- The first gear on the motor that rolls a robot's forearm; 1,200 a year.
- Datum: the far face of the mating wheel's rim; distances run toward the motor.
- Mating wheel: module 0.8, 70 teeth, profile shift −0.3, at 33.6 mm centres; rim from 0 to 8 mm
- Another wheel turns 2 mm beyond the datum.
- A steel sleeve, 15 mm outside and 8 mm inside, starts at 8.9 mm. The motor's shaft fills its bore from 21.9 mm onward. The sleeve runs in a ball bearing beside the mesh.
- Torque: 0.8 Nm rated, 2 Nm peak, reversing, at up to 3,000 rpm
- Runs in oil. The mesh should have about 0.02 mm of play. Each housing's centres are measured, and a pinion is picked to suit from classes of tooth thickness 0.005 mm apart.

The 33.6 mm centres call for 14 teeth, shifted by +0.3 to avoid undercut and to match the wheel. They are cut on a small piece of their own: a hob could not run out against a 15 mm sleeve. The shank is 8.02 mm thick and the root circle 9.7 mm, so here the cutter passes clear.

The teeth are 9.5 mm long. They overlap the 8 mm rim at both ends and stay about 1.4 mm from the wheel beyond.

The shank is 12 mm long and ends 1 mm before the motor's shaft. Its 0.02 mm of interference in the sleeve holds about 26 Nm against a 2 Nm peak, so no pin or key is needed.

Tooth force is only 2 / 0.0056 = 360 N, but this is the fastest gear in the train and wears first. I use 42CrMo4, turned, hobbed and hardened, with shank and flanks ground for the small play. The flanks are ground to the several thickness classes; the model shows the one for centres of exactly 33.6 mm.

The model, in FreeCAD:

```python
"""Roll pinion. z runs toward the motor and is 0 at the motor's flange, 57.94 mm from the brief's datum."""

import math

import FreeCAD as App
import Part
from FreeCAD import Vector


def polar(radius, angle, z=0):
    return Vector(radius * math.cos(math.radians(angle)), radius * math.sin(math.radians(angle)), z)


SMALL_PRESS = 0.02
LEAD_IN = 0.5
MESH_PLAY = 0.02
MATCHED = MESH_PLAY / 2
ROLL_MOTOR_TEETH = (0.8, 14, 0.3, MATCHED)  # module, teeth, shift, thinning

ROLL_PINION = (-58.5, -49, (8 + SMALL_PRESS, -37))  # z from the motor's flange


def gap_flank(module, teeth, shift, thinning, count=3):
    """Points (radius, degrees from the middle of a tooth gap) up an involute flank, from root to tip."""
    pitch, pressure = module * teeth / 2, math.radians(20)
    base, root, top = pitch * math.cos(pressure), pitch + module * (shift - 1.25), pitch + module * (shift + 1)
    half_gap = (module * (math.pi / 2 - 2 * shift * math.tan(pressure)) + thinning) / (2 * pitch)
    low = max(base, root)
    radii = [low + (top - low) * (k / (count - 1)) ** 1.3 for k in range(count)]
    # rounding can put base / r a hair above 1 on the base circle
    rolled = [math.acos(min(1, base / r)) for r in radii]
    points = [(r, math.degrees(half_gap + math.tan(a) - a - math.tan(pressure) + pressure)) for r, a in zip(radii, rolled)]
    return [(root, points[0][1])] + points if root < base - 0.01 else points


def make_teeth(gear, z0, z1):
    """The involute spur teeth and their core between two levels; a tooth is centred on +x."""
    flank, step, edges = gap_flank(*gear), 360 / gear[1], []
    for k in range(gear[1]):
        rising, falling = [[polar(r, k * step + side * (step / 2 - angle), z0) for r, angle in flank] for side in (-1, 1)]
        following = polar(flank[0][0], (k + 0.5) * step + flank[0][1], z0)
        if len(flank) > 3:
            edges.append(Part.makeLine(rising[0], rising[1]))
        edges.append(Part.Arc(*rising[-3:]).toShape())
        edges.append(Part.makeLine(rising[-1], falling[-1]))
        edges.append(Part.Arc(*falling[:-4:-1]).toShape())
        if len(flank) > 3:
            edges.append(Part.makeLine(falling[1], falling[0]))
        edges.append(Part.makeLine(falling[0], following))
    return Part.Face(Part.Wire(edges)).extrude(Vector(0, 0, z1 - z0))


z0, z1, (diameter, end) = ROLL_PINION
teeth = make_teeth(ROLL_MOTOR_TEETH, z0, z1)

shaft = Part.makeCylinder(diameter / 2, end - z1, Vector(0, 0, z1))
shaft = shaft.makeChamfer(LEAD_IN, [e for e in shaft.Edges if abs(e.BoundBox.ZMin - end) < 0.01])

result = teeth.fuse(shaft).removeSplitter()
Part.show(result)
```
